On top of a robot's wrist fork is an opening, 84 mm long and 55 wide, where the wrist's cables are unplugged before the wrist comes off. We need 400 covers a year for it, which also carry the plugs. From the opening's centre, forward positive, the flat seat runs from −62 mm, where the forearm's end face rises, to +55, where it rounds off into the fork's front face at +56, which the wrist swings past. It is 73.6 mm wide between two cheeks that stand 2 mm higher. M3 threads lie at −40 and +44, each 30 mm to both sides. Below hang two connector pairs, 16 mm in diameter and 36 long, one with motor voltage and one with signals. They lie lengthways, 16 mm to each side of the middle. Each is held by a P-clamp, 12 mm wide, whose M4 fixing is 16 mm from the connector's axis.

With the connectors fixed to the cover, lifting it brings both plugs out into the open, where they can be parted by hand.

Each clamp's foot points inward, so both fixings fall on the centre line. I stagger them at −8 and +6 mm. The 14 mm between them lets the two 12 mm clamps lie side by side with 2 mm to spare. The connectors' bodies stay 16 mm apart, which keeps motor voltage away from the signals.

The fixings are clinched M4 studs in 4 mm holes. Their heads end flush outside, and lock nuts go on from below.

The plate is 116.5 × 72 mm with 3 mm corners. It keeps 0.5 mm off the forearm and ends level with the flat seat, 1 mm behind the face that the wrist passes. At 1.52 mm thick it lies just under the cheeks' tops. Four 3.4 mm holes take the M3 screws. Flat 5052 sheet, laser cut and painted, is light at the arm's far end.

The part in CadQuery (millimetres):

```python
"""Fork top plate. x runs forward from the wrist's axis, so the opening's centre is at x = -126; the underside is z = 0."""

import cadquery as cq

J4_PARTING = 270  # from J3
FOREARM = 805  # from J3 to the wrist centre
M3_CLEARANCE = 3.4
STUD = (4, 12)


def corners(u, v):
    return [(u, -v), (u, v), (-u, v), (-u, -v)]


FORK_BACK = J4_PARTING + 347 - FOREARM
FORK_CROTCH = -70
TOP_PLATE = 1.52
TOP_PLATE_BOLTS = [(u - 124, v) for u, v in corners(42, 30)]
WRIST_PLUG = (16, 36)  # the wrist's cables part at two connectors under the top plate: one for the J6 motor's power, one for the low voltages
CLAMP_FOOT = WRIST_PLUG[0] / 2 + 8
PLUG_STUDS = [(-120, -16 + CLAMP_FOOT), (-134, 16 - CLAMP_FOOT)]

x0, x1 = FORK_BACK + 0.5, FORK_CROTCH - 1

result = (
    cq.Workplane("XY", origin=(x0, 0, 0))
    .box(x1 - x0, 72, TOP_PLATE, centered=(False, True, False))
    .edges("|Z")
    .fillet(3)
    .faces(">Z")
    .workplane(origin=(0, 0, 0))
    .pushPoints(TOP_PLATE_BOLTS)
    .hole(M3_CLEARANCE)
    .pushPoints(PLUG_STUDS)
    .hole(STUD[0])
)
```
